- Carries torque between a pinion and a wheel in a robot's wrist, all three in line. Datum: the wrist's middle plane, y outward.
- Pinion: 23 teeth, 110 mm away. Wheel: 43 teeth, 150 mm away. Both module 4, 20°, unshifted, from y 129 to 175.
- Each mesh carries 15 kN at rated torque and 30 kN at peak, in both directions.
- Turns on a needle bearing, outside Ø68, 35 mm wide, centred at y 152.
- Runs between a fixed machined face at y 128 and a fixed collar at y 175.3.
- Grease. Teeth can't be ground after hardening.
- 2,000 a year.

The two centre distances fix 32 teeth: 2 × 150 / 4 − 43. Every tooth is loaded on one flank by the pinion and on the other by the wheel, so its root bends both ways in each turn. That asks for a tough core under a hard skin: 16MnCr5, turned, hobbed and case-hardened.

The teeth are 46 mm wide, the full width of both mates, and 136 mm across the tips. They are cut 0.12 mm thin, so that they still mesh after growing in the quench.

The bore is ground to 67.98 mm after hardening, true to the teeth, and grips the bearing's outer ring. From there to the tooth roots is 25 mm of solid steel, so the ring stays round under load.

A low hub of Ø80 stands 0.8 mm proud on the inner side, so that only a small ring can rub on the fixed face. The gear is 46.8 mm long in a gap of 47.3, which leaves 0.5 mm of end play.

The part in CadQuery (millimetres):

```python
"""Idler, drawn about z: z is the brief's y, and z = 0 is the wrist's middle plane."""

from math import acos, atan2, cos, degrees, hypot, pi, radians, sin, tan
import cadquery as cq


def polar(radius, angle):
    return radius * cos(radians(angle)), radius * sin(radians(angle))


LEAD_IN = 0.6
SLIP = 0.02
TOOTH_PLAY, QUENCH_GROWTH = 0.07, 0.001
IDLER_BEARING_D = 68
CHEEK_Y = 128
module, teeth, start, end = 4, 32, 129, 175
tip_d = module * (teeth + 2)
backlash = round(TOOTH_PLAY + QUENCH_GROWTH * module * teeth * tan(radians(20)), 2)

# The turned blank, with a chamfer on every outer corner
bottom = CHEEK_Y + 0.2
bore_r, hub_r, tip_r = (IDLER_BEARING_D - SLIP) / 2, 80 / 2, tip_d / 2
hub_edge = (start - bottom) / 3
blank = (
    cq.Workplane("XZ")
    .polyline([
        (bore_r + LEAD_IN, bottom),
        (hub_r - hub_edge, bottom),
        (hub_r, bottom + hub_edge),
        (hub_r, start),
        (tip_r - LEAD_IN, start),
        (tip_r, start + LEAD_IN),
        (tip_r, end - LEAD_IN),
        (tip_r - LEAD_IN, end),
        (bore_r + LEAD_IN, end),
        (bore_r, end - LEAD_IN),
        (bore_r, bottom + LEAD_IN),
    ])
    .close()
    .revolve(360, (0, 0), (0, 1))
)

# Involute gaps, 20 degrees, with the root fillet that a hob leaves; a tooth stands on +x
pitch, pressure = module * teeth / 2, radians(20)
base, tip = pitch * cos(pressure), tip_d / 2 + 0.05
root = tip_d / 2 - 2.25 * module
half = (module * pi / 2 - backlash) / (2 * pitch) + tan(pressure) - pressure
step, nose, foot = 360 / teeth, module / 4, []  # nose: the radius at the hob's tip
land = module * (pi / 4 - 1.25 * tan(pressure)) + backlash / 2 - nose * tan(pi / 4 - pressure / 2)
for slant in map(radians, (0, 30, 50, 63, 70)):
    roll = (pitch - root - nose) * tan(slant)
    across, height = roll + nose * sin(slant), root + nose * (1 - cos(slant))
    foot.append((hypot(across, height), step / 2 - degrees(atan2(across, height) - (roll - land) / pitch)))
radii = [foot[-1][0] + (tip - foot[-1][0]) * share for share in (0, 0.15, 0.4, 0.7, 1)]
flank = [(r, degrees(half - tan(acos(base / r)) + acos(base / r))) for r in radii]
fillet = foot[:-1] + flank[:1]

gaps = (
    cq.Workplane("XY", origin=(0, 0, start))
    .circle(tip + module)
    .moveTo(*polar(tip, -flank[-1][1]))
)
for k in range(teeth):
    turn = k * step
    gaps = (
        gaps.lineTo(*polar(tip, turn + flank[-1][1]))
        .spline([polar(r, turn + a) for r, a in flank[-2::-1]], includeCurrent=True)
        .spline([polar(r, turn + a) for r, a in fillet[-2::-1]], includeCurrent=True)
        .lineTo(*polar(root, turn + step - foot[0][1]))
        .spline([polar(r, turn + step - a) for r, a in fillet[1:]], includeCurrent=True)
        .spline([polar(r, turn + step - a) for r, a in flank[1:]], includeCurrent=True)
    )
gaps = gaps.close().extrude(end - start)

result = blank.cut(gaps)
```
